This part ties together the front ends of a spraying drone's two long beams, carries both front rotor arms and houses the control boards. We need 5,000 a year.

Datum: middle of the rear wall's lower edge; x right, y forward, z up, in mm.

- Beams: box section 25.4 × 38.1 × 1.6, centred at (±156, 0, 24), running back and down at 14.5°. Landing legs bolt up into them with M5 at 58 and 72 along each beam.
- Arm hinges: four M5 on 29 × 26 round a 19 mm cable hole at (±172, 28, 21). The faces point 35° forward of sideways and 4° up; the 29 side climbs 7° toward the rear.
- Boards: 200 × 44 and 120 × 40, centred at y = 30 and 78, on a tray that closes the underside.
- Top cover: rests at (±122, 70, 72) and (±74, 117, 52).
- Rear panel: closes the cover toward the rear and stands on the roof, held by 2.9 mm tapping screws at (±70, 6.5, 48).

Each rotor lifts 120 N, 444 mm out from its hinge face. Wires pass into beams and arms. Expect spray and washing.

The hard load is 120 × 0.444 = 53 N m at each slanted hinge face, which has to turn a corner into a beam. Hinge faces, beam joints and a bay for the boards in one piece suit a die casting in A380, powder coated against the spray.

The walls are 3 mm, but 6.5 mm at the hinges and in the rear wall beside the beams. Behind each hinge a 3.5 mm rib runs to the beam joint, so that the arm can't prise the corner open; the cable hole is drilled on through it.

A spigot 79 mm long enters each beam with 0.1 mm of play a side. The spigots are masked from the powder, as a coat of 0.06 to 0.1 mm would take up that play. Each spigot is a channel, open at the top for wires. Its 5.5 mm floor takes three M5 threads, two of them shared with the leg's bolts.

The underside is open for the tray. A window in the roof lets leads up into the cover, and hollow posts bring the cover's four seats to height. All walls have draft.

CAD program (CadQuery, mm):

```python
"""Nose frame. TAIL and REAR describe the like frame at the beams' rear ends and its arms; here they only set the beams' slope and length."""

import math
import cadquery as cq

X, Z = cq.Vector(1, 0, 0), cq.Vector(0, 0, 1)
XY = cq.Plane.XY()
BOTH = (1, -1)
PITCH = {2.5: 0.45, 3: 0.5, 4: 0.7, 5: 0.8, 6: 1, 10: 1, 12: 1}  # ISO 261; M10 and M12 are fine
FRONT_PIN, FRONT_HEADING, FRONT_ROLL = cq.Vector(207, 238, 420), 35, 7
DIHEDRAL = 4
FOLD_PIN = cq.Vector(0, 16)
SEAT_BACK = -26
SEAT_SCREWS = [(y, z) for y in (-22, 7) for z in (-13, 13)]
CABLE_Y, CABLE_WAY, CABLE_DEPTH = -8, 19, 17  # drilled on through the frame's rib
TAIL = cq.Vector(0, -72, 320)
NOSE = cq.Vector(0, 215, 394)
DEPTH = 126
SHELL_SCREWS = ((120, 6.5), (50, 119.5))
COVER_SCREWS = ((122, 70), (74, 117))
TOWERS = (24, 4)
FRAME_HEIGHT, FRAME_WALL, CORNER_WALL, FRAME_RIM = 48, 3, 6.5, 12
TIE_X, TIE_T, TIE_FILLET = 166, 3.5, 1.5  # the rib inside each hinge's corner
BEAM_X, BEAM_W, BEAM_H, BEAM_WALL = 156, 25.4, 38.1, 1.6
BEAM_WAY = (NOSE - TAIL).normalized()
SPIGOT_LENGTH, SPIGOT_FLOOR, SPIGOT_WALL, FEEDER_Z = 79, 5.5, 6.5, 8
LEG_STATION = 30
LEG_SCREWS = (58, 72)
SPIGOT_SCREWS = (LEG_STATION - 2, *LEG_SCREWS)
BULKHEAD_SCREW = (70, 6.5)


def tan(degrees):
    return math.tan(math.radians(degrees))


def rect(x0, x1, y0, y1):
    return [(x0, y0), (x1, y0), (x1, y1), (x0, y1)]


def mirrored(half):
    """An outline or pattern from its right half."""
    return [*half, *[(-x, y) for x, y in reversed(half)]]


def each(value, count):
    return list(value) if isinstance(value, (list, tuple)) else [value] * count


def shrunk(corners, by):
    """An anticlockwise outline with its sides moved in, all alike or each by its own amount."""
    p, by, out = [cq.Vector(c) for c in corners], each(by, len(corners)), []
    for k, here in enumerate(p):
        a, b = Z.cross((here - p[k - 1]).normalized()), Z.cross((p[(k + 1) % len(p)] - here).normalized())
        turn = a.cross(b).z
        out.append((here.x + (by[k - 1] * b.y - by[k] * a.y) / turn, here.y + (by[k] * a.x - by[k - 1] * b.x) / turn))
    return out


def outline(corners, z=0, radius=0, inset=0, on=XY):
    """A polygon with rounded corners, moved in by inset."""
    p, arcs = [cq.Vector(c) for c in shrunk(corners, inset)], []
    if not radius:
        return cq.Wire.makePolygon([on.toWorldCoords((v.x, v.y, z)) for v in p], close=True)
    for k, here in enumerate(p):
        a, b = (p[k - 1] - here).normalized(), (p[(k + 1) % len(p)] - here).normalized()
        r = radius - math.copysign(inset, b.cross(a).z)
        half = a.getAngle(b) / 2
        arc = (
            here + a * (r / math.tan(half)),
            here + (a + b).normalized() * (r / math.sin(half) - r),
            here + b * (r / math.tan(half)),
        )
        arcs.append([on.toWorldCoords((v.x, v.y, z)) for v in arc])
    edges = []
    for k, arc in enumerate(arcs):
        edges += [cq.Edge.makeLine(arcs[k - 1][2], arc[0]), cq.Edge.makeThreePointArc(*arc)]
    return cq.Wire.assembleEdges(edges)


def loft(*sections):
    return cq.Workplane(obj=cq.Solid.makeLoft(list(sections), True))


def pad(corners, radius, z0, z1, draft, on=XY):
    """Extrudes an outline from z0 to z1; with draft it narrows toward z1."""
    return loft(outline(corners, z0, radius, 0, on), outline(corners, z1, radius, abs(z1 - z0) * tan(draft), on))


def boss(at, along, d, height, draft):
    """A round boss, d across at its root."""
    return cq.Workplane(obj=cq.Solid.makeCone(d / 2, d / 2 - height * tan(draft), height, cq.Vector(at), along))


def drill(body, holes):
    """Each hole has its place, direction, diameter, depth at full size and kind, plain or tapped."""
    for at, along, d, depth, kind in holes:
        core, deep = (d - PITCH[d], depth + 2 * PITCH[d]) if kind == "tapped" else (d, depth)
        steps = [(d / 2, depth), (core / 2, depth)] if kind == "tapped" else []
        profile = [(0, -1), (d / 2, -1), *steps, (core / 2, deep), (0, deep + 0.3 * core)]
        tool = cq.Workplane("XZ").polyline(profile).close().revolve(360, (0, 0, 0), (0, 1, 0))
        place = cq.Location(cq.Plane(origin=cq.Vector(at), normal=along))
        body = body.cut(cq.Workplane(obj=tool.val().moved(place)))
    return body


def hinge_frame(side):
    heading = math.radians(FRONT_HEADING)
    along = cq.Vector(math.cos(heading), math.sin(heading), tan(DIHEDRAL)).normalized()
    level = along.cross(Z).normalized()
    across = (level + (Z - along * along.z).normalized() * tan(FRONT_ROLL)).normalized()
    along, across, pin = (cq.Vector(side * v.x, v.y, v.z) for v in (along, across, FRONT_PIN - NOSE))
    return cq.Plane(pin - across * FOLD_PIN.y, along, along.cross(across))


def frame_plan():
    """An end frame's lower rim. Its two slanted walls stand square to the arms."""
    hinge = hinge_frame(1)
    on, normal = hinge.toWorldCoords((SEAT_BACK, 0, 0)), hinge.xDir
    return mirrored([((on.dot(normal) - y * normal.y) / normal.x, y) for y in (0, DEPTH)])


def frame_form(share=0, tank_wall=FRAME_WALL):
    """The frame's outside, or the surface that lies that share of the way through its walls."""
    walls, drafts = (CORNER_WALL, FRAME_WALL, CORNER_WALL, tank_wall), (DIHEDRAL, 1, DIHEDRAL, 1)
    levels = (-share, FRAME_HEIGHT - share * FRAME_WALL)
    rims = [outline(shrunk(frame_plan(), [share * w + z * tan(a) for w, a in zip(walls, drafts)]), z, 6 - 4.5 * share) for z in levels]
    return loft(*rims)


def frame_window():
    return mirrored([(150, FRAME_RIM), (150, 44), (112, 56), (62, DEPTH - FRAME_RIM)])


def tower_tops():
    """Where a cover's posts stand on the frame."""
    return [cq.Vector(side * x, y, FRAME_HEIGHT + rise) for (x, y), rise in zip(COVER_SCREWS, TOWERS) for side in BOTH]


def spigot_frame(side):
    """Where a beam meets the frame: x across, y into the beam, z square to the beam."""
    return cq.Plane(cq.Vector(side * BEAM_X, 0, FRAME_HEIGHT / 2), cq.Vector(-1, 0, 0), X.cross(BEAM_WAY))


def spigot_section(side, height, inset, start, stop):
    """A level of the spigot, parallel to the beam's floor; its ends stand above one another."""
    place = spigot_frame(side)
    slope = place.yDir.z / place.zDir.z
    lean = (height + BEAM_H / 2) * slope
    half = BEAM_W / 2 - BEAM_WALL - 0.1 - inset
    return outline(rect(-half, half, start + height * slope, stop + lean - inset), height, on=place)


def tie_plane(side):
    """On the frame's lower rim behind a spigot's outer wall, x toward the middle of the hinge's screws."""
    head = hinge_frame(side).toWorldCoords((SEAT_BACK - CORNER_WALL, CABLE_Y, 0))
    foot = cq.Vector(side * TIE_X, SPIGOT_WALL)
    return cq.Plane(foot, cq.Vector(head.x, head.y) - foot, Z)


def frame_holes():
    holes = []
    for side in BOTH:
        hinge, spigot = hinge_frame(side), spigot_frame(side)
        holes += [(hinge.toWorldCoords((SEAT_BACK, y, z)), hinge.xDir * -1, 5, CORNER_WALL + 1.6, "tapped") for y, z in SEAT_SCREWS]
        holes += [(hinge.toWorldCoords((SEAT_BACK, CABLE_Y, 0)), hinge.xDir * -1, CABLE_WAY, CABLE_DEPTH, "plain")]
        holes += [(spigot.toWorldCoords((0, 2, FEEDER_Z)), spigot.yDir * -1, 14, 12, "plain")]
        holes += [(spigot.toWorldCoords((0, s, BEAM_WALL - BEAM_H / 2)), spigot.zDir, 5, SPIGOT_FLOOR + 2, "tapped") for s in SPIGOT_SCREWS]
        holes += [((side * BULKHEAD_SCREW[0], BULKHEAD_SCREW[1], FRAME_HEIGHT), Z * -1, 2.4, 8, "plain")]
    return holes + [((x, y, 0), Z, 3, 8, "tapped") for x, y in mirrored(SHELL_SCREWS)]


floor, roof = BEAM_WALL - BEAM_H / 2, BEAM_H / 2 - BEAM_WALL - 0.2
frame = frame_form()
for side in BOTH:
    spigot = loft(*[spigot_section(side, z, inset, -2, SPIGOT_LENGTH) for z, inset in ((floor, 0), (roof, 0.5))])
    hollow = loft(*[spigot_section(side, z, inset, -5, SPIGOT_LENGTH + 9) for z, inset in ((floor + SPIGOT_FLOOR, 3.4), (roof + 1, 2.6))])
    frame = frame.union(spigot.cut(hollow))
frame = frame.cut(frame_form(1))

# the wall that takes an arm's moment round the corner into the beam
for side in BOTH:
    wall = pad(rect(*sorted((side * SHELL_SCREWS[0][0], side * 240)), 1, 2 * SPIGOT_WALL), 0, 0, FRAME_HEIGHT - 1, -1)
    frame = frame.union(wall.intersect(frame_form(0.5)).cut(frame_form(1, SPIGOT_WALL)))

# a rib ties each hinge to its spigot, so that the arm can't prise the corner open
for side in BOTH:
    rib = pad(rect(-TIE_T, DEPTH, -TIE_T / 2, TIE_T / 2), 0, 0, FRAME_HEIGHT - 1, -1, on=tie_plane(side))
    frame = frame.union(rib.intersect(frame_form(0.5)))

# the ribs' upright corners
frame = (
    frame.edges()
    .filter(
        lambda edge: edge.Length() > FRAME_HEIGHT - 2 * FRAME_WALL
        and abs(abs(edge.Center().x) - TIE_X) < 6
        and SPIGOT_WALL < edge.Center().y < 35
    )
    .fillet(TIE_FILLET)
)

for top in tower_tops():
    rise = top.z - FRAME_HEIGHT
    frame = (
        frame.union(boss(top, Z * -1, 12.6, rise + 1, -1.5))
        .cut(boss(top - Z * FRAME_WALL, Z * -1, 8.8, rise, -1.5))
        .cut(boss(top, Z * -1, 4.5, FRAME_WALL, -2))
    )
frame = frame.cut(pad(frame_window(), 6, FRAME_HEIGHT - FRAME_WALL - 1, FRAME_HEIGHT + 1, 3))
for x, y in mirrored(SHELL_SCREWS):
    wall = 2 if y < DEPTH / 2 else DEPTH - 2
    frame = frame.union(boss((x, y, 0), Z, 6.4, FRAME_HEIGHT - 1, -0.6))
    frame = frame.union(pad(rect(x - 3.1, x + 3.1, min(y, wall), max(y, wall)), 0, 0, FRAME_HEIGHT - 1, -0.6))

result = drill(frame, frame_holes())
```
